A coin cell, 12.5 mm across and 2.0 mm thick, lies flat against the underside of a small remote's circuit board. The board is 0.8 mm thick and makes one pole itself. We need the piece that brings the other pole from the cell's lower face to the board and presses the cell up against it. It is soldered in a plated slot, 3.7 x 0.6 mm, whose middle is 6.55 mm from the cell's centre. The cell is slid in sideways from the opposite side and changed now and then. The remote's floor is 3.9 mm below the board. Current is 18 mA on average while sending. Volume: 500,000 a year.

This is a spring as much as a conductor, so I stamp it from 0.25 mm phosphor bronze, 3 mm wide, and plate it with nickel. It is an L-shaped leaf. The leg stands in the slot and shows 0.4 mm above the board for the solder. The blade runs back under the cell to a crest almost at its centre, so the push doesn't tip the cell.

Left free, the crest stands about 0.5 mm higher than the cell's lower face. With the crest 6.8 mm from the leg, and the leg bending too, that gives about 1 N. The stress is 1 x 6.8 / 0.031, about 220 MPa, well within spring-temper bronze.

Beyond the crest a lip slopes down at 32 degrees, and the incoming cell rides up over it. The leg's inner face lies just under 0.2 mm beyond the cell's edge, so it also stops the cell in place. That edge belongs to the cell's plus pole, so the plus face must lie down on the blade and the board must take the minus. The other way up, leg and blade would short the cell. Whoever changes it has the remote face down, with the blade above the cell, so print "+ up" on the board's underside, beside the cell.

The model, in FreeCAD:

```python
"""Cell contact. An L-shaped leaf: its leg passes the board, whose underside is z = 0; its blade runs toward -x under the coin cell."""

import math

import FreeCAD as App
import Part
from FreeCAD import Vector

CONTACT_T = 0.25
CONTACT_W = 3
CONTACT_BEND = 0.9
CONTACT_LEGS, CONTACT_TURNS = (2.55, 4, 0.8, 0.7), (-90, -32, 64)  # leg, blade, ramp, lip, and the bends between them
CONTACT_TOP = 1.2

t, r = CONTACT_T, CONTACT_BEND + CONTACT_T / 2


def direction(angle):
    """The unit vector at an angle from +x toward +z."""
    a = math.radians(angle)
    return Vector(math.cos(a), 0, math.sin(a))


def side(offset):
    """One side of the leaf, offset to the left of its middle line: its edges, first point and last point."""
    heading = -90
    start = Vector(offset, -CONTACT_W / 2, CONTACT_TOP)
    end = start + direction(heading) * CONTACT_LEGS[0]
    edges = [Part.LineSegment(start, end).toShape()]
    for turn, length in zip(CONTACT_TURNS, CONTACT_LEGS[1:]):
        radius = math.copysign(r, turn) - offset  # negative for a bend to the right
        centre = end + direction(heading + 90) * radius
        middle = centre - direction(heading + 90 + turn / 2) * radius
        heading += turn
        bend_end = centre - direction(heading + 90) * radius
        edges.append(Part.Arc(end, middle, bend_end).toShape())
        end = bend_end + direction(heading) * length
        edges.append(Part.LineSegment(bend_end, end).toShape())
    return edges, start, end


left, left_start, left_end = side(t / 2)
right, right_start, right_end = side(-t / 2)
ends = [
    Part.LineSegment(left_start, right_start).toShape(),
    Part.LineSegment(left_end, right_end).toShape(),
]
outline = Part.Wire(Part.sortEdges(left + right + ends)[0])
contact = Part.Face(outline).extrude(Vector(0, CONTACT_W, 0))

result = contact
Part.show(result)
```
